Hold a 10.1-inch touch screen up against the inside of a robot's plastic head, where it presses on a foam gasket. The screen is 235 x 168 mm with a flat back. The gasket is a ring of 230 x 163 mm, 6 mm wide, and is squeezed from 5 to 3.4 mm. Places are given here from the middle of the screen's back, which slopes by 10 degrees, rising toward the rear.

The screen has M4 threads on a 75 mm square (VESA 75), and its lead comes out of the back 30 mm uphill of the middle. The head has four moulded bosses, 7 mm across, for 3.5 mm thread-forming screws driven from below. Their faces are level, not sloped: two lie 110 mm forward and 16.5 mm down, two 108 mm rearward and 16.3 mm up, all 45 mm to either side. Moulded positions vary by a few tenths.

Reckon with a firm 50 N press on the glass. It stays dry in there. One for each of 2,000 robots a year.

The bosses are level because the head's mould opens upright, while the screen slopes. A strip with both ends bent by 10 degrees joins the two, so every screw seats flat.

It is 1.5 mm DC01, 110 mm wide, laser-cut, bent and zinc-plated. The sloping middle lies flat against the screen's back, with four 4.5 mm holes on the 75 mm square. The level ends have 4.5 mm holes for the 3.5 mm screws, and that 1 mm of play takes up the spread of the moulded bosses.

A 50 x 110 mm window in the middle leaves the screen's lead free.

Strength is checked at the screen's edge, and beside that window at the screen's screws. A press bends the strip's ends up against the screen's back, so the lever runs from the bosses to the screen's edge, about 27 mm. The squeezed gasket pushes all the time: 45 cm² at 30 kPa, taken for a soft foam, give 135 N, half of it on each end. Check the foam that is bought against that figure.

From a press in the middle, half of the 50 N comes on top: 93 N on each end, or 2.5 N m on the full width of 110 mm, so some 60 MPa at the screen's edge. At most half of that moment reaches the screws, on a net width of 51 mm: some 65 MPa. DC01 yields at 140 or more. A press near the glass's front edge puts some 42 N on that end, 110 N with the gasket's share, so about 77 MPa at the screws; that case is to be tested.

The part in CadQuery (millimetres):

```python
"""Screen bracket, drawn in its place in the robot.

The origin is on the floor under the robot's middle, z is up and the front is toward -y. The middle of the screen's back lies at (0, -36.2, 858.9).
"""

from math import cos, radians, sin, tan
import cadquery as cq

TOP_Z = 884
TOP_SLOPE = 10
SCREEN_Y = -40
SCREEN_SINK = 5
BRACKET_T = 1.5
CLEAR = {3: 3.4, 4: 4.5, 5: 5.5, 6: 6.6}  # clearance holes to ISO 273

SCREEN_SIZE, SCREEN_PITCH, GASKET_T, GASKET_SQUEEZE = (235, 168, 10), 75, 5, 1.6  # VESA 75 on the screen's back
SCREEN_BEND_YS, SCREEN_BOSS_X, SCREEN_BOSS_YS = (-130, 56), 45, (-146, 72)
LEFT = (1, 0, 0)
TOP = cq.Plane((0, 0, TOP_Z), LEFT, (0, -sin(radians(TOP_SLOPE)), cos(radians(TOP_SLOPE))))
SCREEN = cq.Plane(TOP.toWorldCoords((0, SCREEN_Y, -SCREEN_SINK)), LEFT, TOP.zDir)
SCREEN_BACK = cq.Plane(SCREEN.toWorldCoords((0, 0, GASKET_SQUEEZE - GASKET_T - SCREEN_SIZE[2])), LEFT, TOP.zDir)


def height(plane, y):
    """The z of a sloping plane at y."""
    return plane.origin.z - (y - plane.origin.y) * plane.zDir.y / plane.zDir.z


SCREEN_SEATS = [(x, y) for y in SCREEN_BOSS_YS for x in (-SCREEN_BOSS_X, SCREEN_BOSS_X)]


def bends(*places):
    """A selector of the bend edges at these (y, z) places."""
    first, second = [cq.selectors.NearestToPointSelector((0, y, z)) for y, z in places]
    return first + second


(front, back), (low, high) = SCREEN_BEND_YS, (height(SCREEN_BACK, y) for y in SCREEN_BEND_YS)
mitre = BRACKET_T * tan(radians(TOP_SLOPE / 2))
points = [(SCREEN_BOSS_YS[1] + 8, high), (back, high), (front, low), (SCREEN_BOSS_YS[0] - 8, low)]
other = [
    (points[0][0], high - BRACKET_T),
    (back + mitre, high - BRACKET_T),
    (front + mitre, low - BRACKET_T),
    (points[-1][0], low - BRACKET_T),
]

# the bent sheet, with its outer and inner bend radii
bracket = (
    cq.Workplane("YZ")
    .polyline(points + other[::-1])
    .close()
    .extrude(SCREEN_BOSS_X + 10, both=True)
)
bracket = bracket.edges("|X").edges(bends(points[1], other[2])).fillet(2 * BRACKET_T)
bracket = bracket.edges("|X").edges(bends(other[1], points[2])).fillet(BRACKET_T)
bracket = bracket.edges("|Z").fillet(4)

# holes for the bosses, the screen's screws and its cables
window = cq.Sketch().rect(50, 110).vertices().fillet(8)
bracket = (
    bracket.copyWorkplane(cq.Workplane("XY", origin=(0, 0, TOP_Z)))
    .pushPoints(SCREEN_SEATS)
    .hole(CLEAR[4])
    .copyWorkplane(cq.Workplane(SCREEN_BACK))
    .rarray(SCREEN_PITCH, SCREEN_PITCH, 2, 2)
    .hole(CLEAR[4])
    .copyWorkplane(cq.Workplane(SCREEN_BACK))
    .placeSketch(window)
    .cutBlind(-BRACKET_T)
)

result = bracket
```
